A ring is needed that turns in the round pocket of an oil pump and forms its pumping cells with a four-lobed rotor inside it. The pocket is 72 mm across and 28 mm deep, in cast iron. The inner rotor's axis lies 4 mm from the pocket's, and its tips reach 24.92 mm from its own axis. Its outline is cut to run against five round lobes of 15 mm radius, centred on a 36 mm radius about the pocket's axis. The ports in the pocket floor extend to a 30 mm radius. The ring is driven at up to 1,440 rpm, with cell pressures up to 16.5 bar and oil at 80 °C. Production is 1,500 pumps a year, with one ring in each.

The five lobes are fixed by the rotor that they run against, so my choices are the hollows between them and the rim. The inner tips reach 24.92 + 4 = 28.92 mm from the ring's axis. Hollows of 30.5 mm radius clear them by 1.6 mm and hold little idle oil. Corner fillets of 5.5 mm let an ordinary milling cutter form them.

The rim is 71.88 mm across, which leaves 0.12 mm for an oil film in the pocket. The wall behind each hollow is then 5.4 mm, and it covers the pocket floor outside the ports. At 27.94 mm wide the ring has 0.06 mm of end play.

It slides on iron at up to 5.4 m/s, so I use 42CrMo4, nitrided, with rim and faces ground. The blank is a turned ring, and the lobes are milled.

The model, in build123d:

```python
"""Outer rotor."""

from build123d import *

EDGE = 0.5
LOBES = 4
ROTOR_D = 72
POCKET_H = 28
LOBE_R, LOBE_CIRCLE_R, ROOT_R, ROOT_FILLET = 15, 36, 30.5, 5.5
END_PLAY = 0.06
RIM_PLAY = 0.12
ROTOR_W = POCKET_H - END_PLAY


def outer_rotor_hollow(stock=0):
    with BuildSketch() as sketch:
        Circle(ROOT_R - stock)
        with PolarLocations(LOBE_CIRCLE_R, LOBES + 1):
            Circle(LOBE_R + stock, mode=Mode.SUBTRACT)
        fillet(sketch.vertices(), ROOT_FILLET - stock)
    return sketch.sketch


with BuildPart() as part:
    with BuildSketch():
        Circle((ROTOR_D - RIM_PLAY) / 2)
    extrude(amount=ROTOR_W)
    chamfer(part.edges().filter_by(GeomType.CIRCLE), EDGE)
    extrude(outer_rotor_hollow(), ROTOR_W, mode=Mode.SUBTRACT)

result = part.part
```
